Each of a toy drone's six rotor modules lands on a foot behind its motor. Please design that foot for the nose module, 50,000 a year.

It fits the rear face of the motor cup, an octagon 10.4 mm across flats. Taking that face as zero, a spigot 6.8 mm in diameter stands 3.6 mm out. Three barbs on it, at 90, 180 and 270° from the arm, stand 0.7 mm proud and are 2.2 mm wide, with their catches 1.6 mm from the face. The spigot is hollow and slit, and the motor's leads lie just inside, so the foot must cover it.

The 150 g aircraft may come down on one foot, on hard floors, at 0 to 35 °C. The foot should grip the floor, and a child should be able to replace it without tools. The packing tray leaves 13 mm behind the cup.

A foot that cushions, grips and goes on by hand should be rubber, and silicone stays soft at 0 °C. It is compression moulded, with the parting on the face that meets the cup. The inner groove is an undercut, but the pad stretches off its core.

The bore is 6.2 mm on a 6.8 mm spigot, a stretch of about 10%. The groove that takes the barbs runs all the way round, so the pad fits at any angle. Its wall there is about 1 mm.

The pad is 7 mm long with a 1 mm floor. That leaves 2.4 mm of empty room beyond the spigot's end for the rubber to squash into. A hard fall will use it up and reach the spigot. The outside tapers from 10.2 mm, just inside the cup's flats, to 8 mm, with a 2 mm radius at the ground. The closed end covers the leads.

The part in CadQuery (millimetres):

```python
"""Foot pad."""

import cadquery as cq

LEAD_IN = 0.3
BARB_LAND = 0.3
SPIGOT_D = 6.8
FOOT_BARB = (0.7, 1.6, 2.2)  # on the spigot: reach, depth of the catch, width
FOOT_D = (10.2, 8)  # the red pad behind the cup
FOOT_L = 7
FOOT_R = 2
FOOT_STRETCH = 0.6
FOOT_FLOOR = 1
FOOT_ROOM_D = 5.4


def turned(points):
    """A body of revolution from its (radius, height) corners."""
    return cq.Workplane("XZ").polyline(points).close().revolve(360, (0, 0), (0, 1))


def catch_outline(radius):
    """The catch and crest of a barb on the spigot, or of the foot pad's groove."""
    reach, depth, _ = FOOT_BARB
    return [(radius, -depth), (radius + reach, -depth), (radius + reach, -depth - BARB_LAND)]


def make_foot_pad():
    """Origin on the face that meets the cup."""
    bore, depth = (SPIGOT_D - FOOT_STRETCH) / 2, FOOT_L - FOOT_FLOOR
    foot = turned([(0, 0), (FOOT_D[0] / 2, 0), (FOOT_D[1] / 2, -FOOT_L), (0, -FOOT_L)])
    foot = foot.faces("<Z").edges().fillet(FOOT_R)
    room = turned([(0, 0), (bore + LEAD_IN, 0), (bore, -LEAD_IN), *catch_outline(bore), (FOOT_ROOM_D / 2, -depth), (0, -depth)])
    return foot.cut(room)


result = make_foot_pad()
```
